- At the entry of a soldering machine, a board conveyor's chain turns this upright shaft, which passes the drive down to an infeed gearbox.
- Datum: the top face of a fixed bronze bush; all distances go down from it.
- Bush: bore 16, from 0 to 37.3, outside 22 at the top, greased.
- Sprocket: bore 15, teeth 5.3 thick with their middle at 40.5, hub down to 55.5, M6 set screw at 49.5. The chain runs in a fixed channel and must be free to set the sprocket's height by about 0.5 either way.
- Guard plate: 56.5 to 58.5, with a slot 11.5 wide.
- Gearbox: hollow input, bore 10, with a driving flat 4.05 from the axis that begins at 109.5.
- Torque: 15 Nm if the infeed jams, when a clutch slips. Speed: 12 rpm.
- Flux mist and alcohol reach it.
- It goes in from above; sprocket and gearbox follow from below.
- 240 a year, two in each machine.

The shaft has to go in from above, so the diameters only shrink on the way down: head 21, journal 15.94, sprocket seat 14.98, tail 9.95 mm. One turned piece, 136 mm long, does that. Flux and alcohol call for 304, left bare.

The head hangs over the bush with 0.5 mm of play, and the sprocket, held against the journal's shoulder, stays 0.55 mm below it. Within that the chain centres the teeth itself. The journal has 0.06 mm of running clearance for grease.

The 15 mm seat ends at 55.5, level with the hub, because only the thin tail passes the guard's slot.

The tail carries the jam torque. The largest circle within its flatted section is 9 mm: 16 x 15 / (π x 0.009³) = 105 MPa, just under the 120 MPa or so at which 304 yields in shear. An 8 mm tail with the same 1 mm flat would see 220 MPa.

Two flats are milled on the same side, one for the set screw and one, 32 mm long, for the gearbox.

The part in FreeCAD (millimetres):

```python
"""Idler shaft. It floats in the greased bush between its head and the sprocket, so that the chain centres the teeth. The flatted end drives the infeed.
z points up, and the top face of the bush, from which the brief measures down, lies at z = 100.5."""

import FreeCAD as App
import Part
from FreeCAD import Vector

CHAIN_W = 60
RAIL_TOP = 90
SHAFT_D = 15
IDLER_JOURNAL = 16
IDLER_SEAT = 22
IDLER_HUB_W = 45
TAKE_OFF = (10, -32)
LEAD_IN = 0.5


def block(x0, x1, y0, y1, z0, z1):
    return Part.makeBox(x1 - x0, y1 - y0, z1 - z0, Vector(x0, y0, z0))


def lathe(points):
    """Revolves (radius, z) about the z axis."""
    corners = [Vector(r, 0, z) for r, z in points]
    profile = Part.Face(Part.makePolygon(corners + corners[:1]))
    return profile.revolve(Vector(0, 0, 0), Vector(0, 0, 1), 360)


FLAT = SHAFT_D / 2 - 1  # from a shaft's axis to the flat under a set screw
TAIL_PLATE = 10
IDLER_BUSH_WS = (CHAIN_W + 3.2, RAIL_TOP + TAIL_PLATE + 0.5)
IDLER_FLOAT = 0.5
TAKE_OFF_FLAT, IDLER_FLAT = (TAKE_OFF[1], 0), (IDLER_HUB_W, IDLER_HUB_W + 12)


def flat(span, depth=FLAT):
    z0, z1 = span
    return block(-10, 10, depth, 15, z0, z1)


(d, end), neck = TAKE_OFF, IDLER_BUSH_WS[1] + IDLER_FLOAT
tail, seat, journal, head = (d - 0.05) / 2, (SHAFT_D - 0.02) / 2, (IDLER_JOURNAL - 0.06) / 2, IDLER_SEAT / 2 - LEAD_IN
shaft = lathe([(0, end), (tail - 1, end), (tail, end + 1), (tail, IDLER_HUB_W), (seat - 1, IDLER_HUB_W), (seat, IDLER_HUB_W + 1), (seat, CHAIN_W + 2.65),
               (journal, CHAIN_W + 2.65), (journal, neck), (head, neck), (head, neck + 3), (0, neck + 3)])
shaft = shaft.cut(flat(IDLER_FLAT))
shaft = shaft.cut(flat(TAKE_OFF_FLAT, depth=d / 2 - 1))

result = shaft
Part.show(result)
```
